A steel tank at -20 °C stands in a cabinet at 25 °C. Insulate its floor and sides so that they take in no more than about 13 W.

Zero is the middle of the tank's underside; (right, back) in mm. The tank is 160 × 258 with 25 corners and 140 high, and is lowered in. It stands 21 above a steel shelf on four 12 mm spacers, which carry all its weight, at (±35, -113) and (±20, 113). An M5 stainless stud through each spacer bolts the tank to the shelf. Through the same gap pass:

- 12 mm pipe stubs at (-62, 85), (46, 91), (-30, 91) and (-64, -113);
- 10 mm tubes at (-32, 53.5) and (-66, 35).

An insulating cover, 204 × 302 at its foot with 47 corners, is glued on level with the tank's top. Cabinet parts leave ±108 across, and from -158 to 152 lengthwise. Moist room air must not reach the cold steel. We make 1,000 a year.

I make a one-piece tub of closed-cell foam, moulded to shape. Closed cells keep moist air out, and a single piece has no joints at the corners.

The floor is 21 mm thick and fills the gap above the shelf. The walls are 19.5 mm. With 0.035 W/m K and 45 K, the sides take in 0.035 × 0.11 / 0.0195 × 45 ≈ 9 W and the floor 0.035 × 0.041 / 0.021 × 45 ≈ 3 W, 12 W in all. The four steel studs, with 15 W/m K and 14 mm² each, add 4 × 15 × 0.000014 / 0.021 × 45 ≈ 1.8 W. The air film outside the walls, about 0.12 m² K/W on top of the foam's 0.56, brings the sides down from 9 to about 7 W, so the total stays near 12 W. In a humid room the outside may still sweat.

Inside and outside both taper by 1° towards the floor, so the foam leaves the mould and the wall stays even. The cavity starts 0.1 mm clear of the tank at the floor and is 2.5 mm clear at the rim. The rim matches the cover, 204 × 302 mm.

Ten holes pass the spacers, stubs and tubes with 0.2 mm a side at the underside. They widen by 0.8 mm towards the tank, to lead the pipes in; glue under the tank must seal them.

The part in build123d (millimetres):

```python
"""Lower jacket. Origin: level with the tank's underside, 313 mm in front of its middle."""

from build123d import *

SIDES = (-1, 1)
COIL_TUBE = (10, 1)
FOAM = 21
TANK_W, TANK_L, TANK_R, TANK_Y, TANK_H = 160, 258, 25, 313, 140
COIL_X = 66
COIL_OUT, LOOP_R = (-COIL_X, 348), 18.5  # LOOP_R: how much further back the other 10 mm tube lies
COIL_IN = (-32, COIL_OUT[1] + LOOP_R)
FEED = (-62, 398)
RETURN = (46, 404)
OVERFLOW = (-30, 404)
SIGHT = (-64, 200)
FLOOR_STUBS = [FEED, RETURN, OVERFLOW, SIGHT]
TANK_STUDS = [(s * x, TANK_Y + y) for s in SIDES for x, y in ((35, -113), (20, 113))]
STUB_D = 12
SPIGOT_D = 10
Z = Vector(0, 0, 1)
UP = (Align.CENTER, Align.CENTER, Align.MIN)


def seat(at, facing):
    return Plane(at, z_dir=facing).location


FLOOR_HOLES = [*[(at, SPIGOT_D + 0.2, STUB_D + 0.4) for at in FLOOR_STUBS],  # place, hole in the sheet, hole in the foam
               *[(at, COIL_TUBE[0] + 0.2, COIL_TUBE[0] + 0.4) for at in (COIL_IN, COIL_OUT)]]
LOWER_HOLES = FLOOR_HOLES + [(at, 0, 12.4) for at in TANK_STUDS]


def tank_plan(grown=0):
    with BuildSketch() as plan:
        with Locations((0, TANK_Y)):
            RectangleRounded(TANK_W + 2 * grown, TANK_L + 2 * grown, TANK_R + grown)
    return plan.sketch


def foam_pins(way, openings):
    return [seat((*at, 0), way * Z) * Cone(d / 2 + 0.4, d / 2, FOAM, align=UP, mode=Mode.PRIVATE) for at, _, d in openings]


def jacket_hollow():
    with BuildPart() as hollow:
        extrude(tank_plan(0.1), TANK_H, taper=-1)
        add(foam_pins(-1, LOWER_HOLES))
    return hollow.part


with BuildPart() as tub:
    extrude(Pos(0, 0, TANK_H) * tank_plan(FOAM + 1), -TANK_H - FOAM, taper=1)
    fillet(tub.edges().group_by(Axis.Z)[0], 10)
    add(jacket_hollow(), mode=Mode.SUBTRACT)

result = tub.part
```
